Close the back of the robot's upper arm. The part also braces the two side plates: a snagged rake twists the arm with 1,600 Nm.

Coordinates: x along the arm from the shoulder axis, z toward the back, y from the arm's middle. The plates' back edges run through x/z 60/62, 160/88, 270/168, 657/234 and 835/122, rounded at the corners. The plates stand from y 87 to 116 on each side, but a bevel on the outside thins them to about y 109 along the back edge. Opposite the cover, at z -60 and from x 110 to 431, an 8 mm belly plate is screwed to both; it is cut out in the middle, and crosses from one to the other only between x 314 and 410. The elbow axis lies at x 900. M5 threads lie at y ±97, square to the edge: 50 mm along the first stretch, 68 along the second, 50, 190 and 345 along the third, 35 and 180 along the fourth.

A 7 kg valve manifold, 165 x 160 mm, stands on the fourth stretch, centred 124 mm along. It has M6 threads at ±70/±58, and its fittings hang down within ±62/±46. Two hose clamps hang inside the third stretch, at 45 and 290 mm, each on M4 screws at y ±17. Ten a year.

Four straight stretches suit one sheet with three bends. 5052-H32 folds without cracking, so the cover is laser-cut from 5 mm sheet, bent with an 8 mm inside radius, countersunk and anodised dark. It is 232 mm wide, flush with the side plates' outer faces, so it overhangs their bevelled edges by some 7 mm, and weighs about 2.5 kg.

Bracing decides the fastening. The belly plate crosses the arm too briefly to make a closed tube of it. So 1,600 Nm pushes one side plate up and the other down at the elbow, and the other way at the shoulder: by 8 kN each, with the plates' middles 200 mm apart. Over the 900 mm between the two axes that tilts each plate with 7.2 kNm. The cover's screws and the belly plate, on average 230 mm apart in height, hold it with some 31 kN along each edge. Shared evenly by seven M5 screws a side, that is about 4.5 kN each; even one of class 8.8 shears only at some 6.8 kN. Countersunk heads leave nothing standing for coal to catch on.

The manifold's fittings pass through a window of 130 x 100 mm with 10 mm corners. The manifold covers it on every side and is held by four M6 screws from inside. The sheet's 5 mm also gives the hose clamps' M4 screws seven turns of thread, so no nuts are needed inside the arm.

The part in FreeCAD (millimetres):

```python
"""Back cover."""

import FreeCAD as App
import Part
from FreeCAD import Vector
from math import atan2, degrees, sin, tan

CLEAR = {3: 3.4, 4: 4.5, 5: 5.5, 6: 6.6, 8: 9, 10: 11, 12: 13.5, 16: 17.5, 20: 22}
EDGE_BREAK = 0.3  # all open cut edges are broken by hand with a belt file before coating; drawn on the large sheets and plates
SIDE_OUT = 116
BACK = [(60, 62), (160, 88), (270, 168), (657, 234), (835, 122)]
BACK_T = 5
BACK_HALF = SIDE_OUT
BACK_BEND = 8
BACK_SCREWS = [(0, 50), (1, 68), (2, 50), (2, 190), (2, 345), (3, 35), (3, 180)]  # stretch of the back, distance along it
EDGE_Y = 97
HOSE_CLAMPS_AT = (45, 290)
CLAMP_SCREW_Y = 17
MANIFOLD_AT = 124
MANIFOLD_SCREWS = [(x, y) for x in (-70, 70) for y in (-58, 58)]
MANIFOLD_WINDOW = (130, 100)


def outline(corners):
    """A face from corners (point, radius)."""
    turns = []
    for (before, _), (p, r), (after, _) in zip([corners[-1], *corners], corners, [*corners[1:], corners[0]]):
        if r:
            u, v = (before - p).normalize(), (after - p).normalize()
            half = u.getAngle(v) / 2
            middle = p + (u + v).normalize() * (r / sin(half) - r)
            turns.append((p + u * (r / tan(half)), middle, p + v * (r / tan(half))))
        else:
            turns.append((p,))
    edges = []
    for here, following in zip(turns, [*turns[1:], turns[0]]):
        if len(here) == 3:
            edges.append(Part.Arc(*here).toShape())
        edges.append(Part.LineSegment(here[-1], following[0]).toShape())
    return Part.Face(Part.Wire(edges))


def break_edges(sheet, thickness):
    """Chamfers the cut edges on both faces of the bent sheet."""
    ends = [Vector(x, 0, z) for x, z in (BACK[0], BACK[-1])]

    def is_bend_line(edge):
        across = edge.BoundBox.YLength > 2 * BACK_HALF - 1
        return across and min(edge.CenterOfMass.distanceToPoint(end) for end in ends) > thickness + 1

    edges = [e for e in sheet.Edges if abs(e.Length - thickness) > 0.01 and not is_bend_line(e)]
    return sheet.makeChamfer(EDGE_BREAK, edges)


def drill(sheet, places, d):
    """Through holes at places on the outer face, with z out of the sheet."""
    tool = Part.makeCylinder(d / 2, 3 * BACK_T, Vector(0, 0, -2 * BACK_T))
    return sheet.cut([tool.transformed(place.toMatrix()) for place in places])


def countersink(sheet, places, d):
    """Countersunk through holes at places on the outer face, with z out of the sheet."""
    mouth = round(2.24 * d + 0.1, 1)
    deep = (mouth - CLEAR[d]) / 2
    cone = Part.makeCone(CLEAR[d] / 2, mouth / 2, deep, Vector(0, 0, -deep))
    tool = cone.fuse(Part.makeCylinder(CLEAR[d] / 2, 2 * BACK_T, Vector(0, 0, -deep - 2 * BACK_T)))
    return sheet.cut([tool.transformed(place.toMatrix()) for place in places])


def offset_corners(path, gap):
    """Corners of a path whose sides are all moved to their left by a gap."""
    ways = [(b - a).normalize() for a, b in zip(path, path[1:])]
    left = [Vector(-way.z, 0, way.x) for way in ways]
    return [p + (m + n) * (gap / (1 + m.dot(n))) for p, m, n in zip(path, [left[0], *left], [*left, left[-1]])]


def turns_left(a, b, c):
    return (b.x - a.x) * (c.z - b.z) - (b.z - a.z) * (c.x - b.x) > 0


def bends(path, thickness, radius):
    """The corners of a path, with the radii of a sheet that lies on its left."""
    return [(path[0], 0), *[(b, radius + thickness * turns_left(a, b, c)) for a, b, c in zip(path, path[1:], path[2:])], (path[-1], 0)]


def folded(path, thickness, radius):
    """The section of a bent sheet that lies on the left of a path."""
    far = offset_corners(path, thickness)
    return outline(bends(path, thickness, radius) + bends(far[::-1], thickness, radius))


def along_back(stretch, distance, y=0, up=0):
    """A place on the back of the upper arm: x along it, z out of it."""
    a, b = BACK[stretch], BACK[stretch + 1]
    slope = App.Rotation(Vector(0, 1, 0), -degrees(atan2(b[1] - a[1], b[0] - a[0])))
    return App.Placement(Vector(a[0], y, a[1]), slope) * App.Placement(Vector(distance, 0, up), App.Rotation())


MANIFOLD_PLACE = along_back(3, MANIFOLD_AT, 0, BACK_T)

section = folded([Vector(x, -BACK_HALF, z) for x, z in BACK], BACK_T, BACK_BEND)
cover = section.extrude(Vector(0, 2 * BACK_HALF, 0))

window = Part.makeBox(*MANIFOLD_WINDOW, 3 * BACK_T, Vector(-MANIFOLD_WINDOW[0] / 2, -MANIFOLD_WINDOW[1] / 2, -2 * BACK_T))
window = window.makeFillet(10, [e for e in window.Edges if e.BoundBox.ZLength > BACK_T])
cover = cover.cut(window.transformed(MANIFOLD_PLACE.toMatrix()))
cover = break_edges(cover, BACK_T)

cover = drill(cover, [MANIFOLD_PLACE * App.Placement(Vector(x, y, 0), App.Rotation()) for x, y in MANIFOLD_SCREWS], CLEAR[6])
# M4 threads, drawn at their nominal diameter
cover = drill(cover, [along_back(2, at, y, BACK_T) for at in HOSE_CLAMPS_AT for y in (-CLAMP_SCREW_Y, CLAMP_SCREW_Y)], 4)
for screw in BACK_SCREWS:
    cover = countersink(cover, [along_back(*screw, y, BACK_T) for y in (-EDGE_Y, EDGE_Y)], 5)

result = cover
Part.show(result)
```
